Each drive wheel of our pallet robot runs close to open electrics, and whatever the tyre throws up must not reach them. Design the guard; we need 50 a year.

Measure x forward from the wheel's axis, z up from the ground, y outward from the chassis web, an upright steel plate. The tyre is 250 in diameter, its axis at z 125, and it fills y 73 to 133. It rises and falls 18 mm. A spring bracket beside it reaches x 137 and z 264. The electric cases begin at x 160 in front, with a cable before them at x 151. Above, they begin at z 282, and at z 278 between x -124 and -76. A lamp cable runs at y 149. The chassis floor's top is at z 39 and extends under the electrics from x 133.

No load but dirt and small stones. Web and floor are steel and belong to one welded chassis.

The guard has to pass between a moving tyre and fixed cases, so its faces follow from the gaps. I cut it from 3 mm S355 sheet and bend it twice at 5 mm inner radius. It is then welded to web and floor and coated with the chassis.

The front leg stands on the floor with its inner face at x 139: 2 mm from the spring bracket and 14 from the tyre. Its outer face at 142 leaves 9 to the cable in front. The roof's underside is at z 272. The tyre's top reaches 268 when the wheel is fully up, so nearly 4 mm remain, and the roof's top at 275 stays 3 below the lowest case.

Behind the wheel the sheet turns down at 45 degrees and drops 50 mm, to catch what comes over the top. It is 140 wide, so it covers the tyre and 7 mm more and stays clear of the lamp cable. The outer side is open.

CAD program (CadQuery, mm):

```python
"""Wheel guard. Keeps what the tyre throws from the electrics beside and above it.

Drawn on its side: x is the brief's x, y is the brief's z, and the width runs along z from 0 to 140.
WEB_Y and WHEEL_GUARD_Y count from the robot's middle, not from the web; only their difference, the width, is used.
"""

import math
import cadquery as cq

FLOOR_Z = 35
FLOOR_T = 4
FLOOR_TOP = FLOOR_Z + FLOOR_T
WHEEL_GUARD, WHEEL_GUARD_Y, WHEEL_GUARD_T = [(142, FLOOR_TOP), (142, 275), (-85, 275), (-135, 225)], 485, 3
WEB_Y = 345
FRAME_R = 5

width = WHEEL_GUARD_Y - WEB_Y

# The inner face of the sheet; its last leg slopes at 45 degrees.
(x0, y0), (x1, y1), (x2, y2), (x3, y3) = WHEEL_GUARD
slope = WHEEL_GUARD_T * math.sqrt(0.5)
inner = [
    (x0 - WHEEL_GUARD_T, y0),
    (x1 - WHEEL_GUARD_T, y1 - WHEEL_GUARD_T),
    (x2 + WHEEL_GUARD_T * math.tan(math.radians(22.5)), y2 - WHEEL_GUARD_T),
    (x3 + slope, y3 - slope),
]

guard = cq.Workplane("XY").polyline(WHEEL_GUARD + inner[::-1]).close().extrude(width)

# Concentric bends, FRAME_R on the inside.
for corners, radius in ((WHEEL_GUARD, FRAME_R + WHEEL_GUARD_T), (inner, FRAME_R)):
    first, second = (cq.selectors.NearestToPointSelector((x, y, width / 2)) for x, y in corners[1:3])
    guard = guard.edges(first + second).fillet(radius)

result = guard
```
